A drone's battery box is held in place by a spring bolt that enters a hole in its end wall. Rain must not follow the bolt inside, so each hole needs a closed lining.

Measured from the wall's outer face: the moulded PC-ABS wall is 2.2 mm thick with an 11 mm hole, the 8 mm bolt reaches 5.8 mm in, and the battery pack begins 10.8 mm in, on the same axis. The box is open only at its top until its lid is screwed on.

The bolt may carry the box's whole weight, 130 N, across its axis. Each box has a hole in both ends, so it fits either side of the aircraft: four linings per aircraft, 400 a year.

A small blind cup, bonded in from inside the box, closes the hole and gives the bolt a metal edge to bear on. It is turned from 6061 bar, drilled with a flat-bottomed drill and parted off in one chucking. An ordinary drill's point is 2.5 mm long and would pierce the 1.2 mm floor.

The barrel is 10.9 mm across, which leaves a thin glue line in the 11 mm hole, and as long as the wall is thick. Behind it a 14 mm flange adds 59 mm² of glue on the wall's inner face. The bore is 8.4 mm, so the bolt finds it with a little play, and 6.5 mm deep, so the bolt's tip stays clear of the 1.2 mm floor.

At 7.7 mm overall, the cup stops about 3 mm short of the battery pack. The 130 N spread over 8 mm of bolt and the wall's 2.2 mm is about 7 MPa.

The model, in build123d:

```python
"""Lock cup."""

import math
from functools import cache
from build123d import *

GLUE_LINE = 0.1
BOX_WALL = 2.2
CUP_D, CUP_BORE, CUP_FLANGE, CUP_L, CUP_FLOOR = 11, 8.4, 14, 5.5, 1.2  # closes the plunger's hole in each end of the case
CUT = Mode.SUBTRACT


def outline(points):
    """A face through (x, y) corners; a third number rounds that corner."""
    face = Face(Wire.make_polygon([p[:2] for p in points]))
    for r in sorted({p[2] for p in points if len(p) == 3}):
        face = face.fillet_2d(r, [v for v in face.vertices() if any(math.dist((v.X, v.Y), p[:2]) < 1e-6 for p in points if p[2:] == (r,))])
    return face if face.normal_at().Z > 0 else -face


def turned(profile):
    """A body of revolution about Z through (radius, z) corners."""
    with BuildPart(mode=Mode.PRIVATE) as part:
        revolve(Plane.XZ * outline(profile), Axis.Z)
    return part.part


def bore(d, depth, lead_in=0):
    """A hole's room, from z = 0 down."""
    mouth = [(d / 2 + lead_in, 0), (d / 2, -lead_in)] if lead_in else [(d / 2, 0)]
    return turned([(0, 0), *mouth, (d / 2, -depth), (0, -depth)])


def drill(room, plane, points=((0, 0),)):
    """Takes a hole's room out of the piece at each point of a plane."""
    add([plane * Pos(x, y) * room for x, y in points], mode=CUT)


def top(z):
    return Plane.XY.offset(z)


CUP = [(CUP_D / 2 - GLUE_LINE / 2, BOX_WALL), (CUP_D / 2 - GLUE_LINE / 2, 0), (CUP_FLANGE / 2, 0), (CUP_FLANGE / 2, -CUP_L)]


@cache
def make_lock_cup():
    """Bonded into the case from inside, it takes the plunger and keeps rain out.
    z = 0 is the flange's glued face, at the wall's inside; +Z points out of the box."""
    with BuildPart() as part:
        add(turned([(0, BOX_WALL), *CUP, (0, -CUP_L)]))
        drill(bore(CUP_BORE, BOX_WALL + CUP_L - CUP_FLOOR), top(BOX_WALL))
    return part.part


result = make_lock_cup()
```
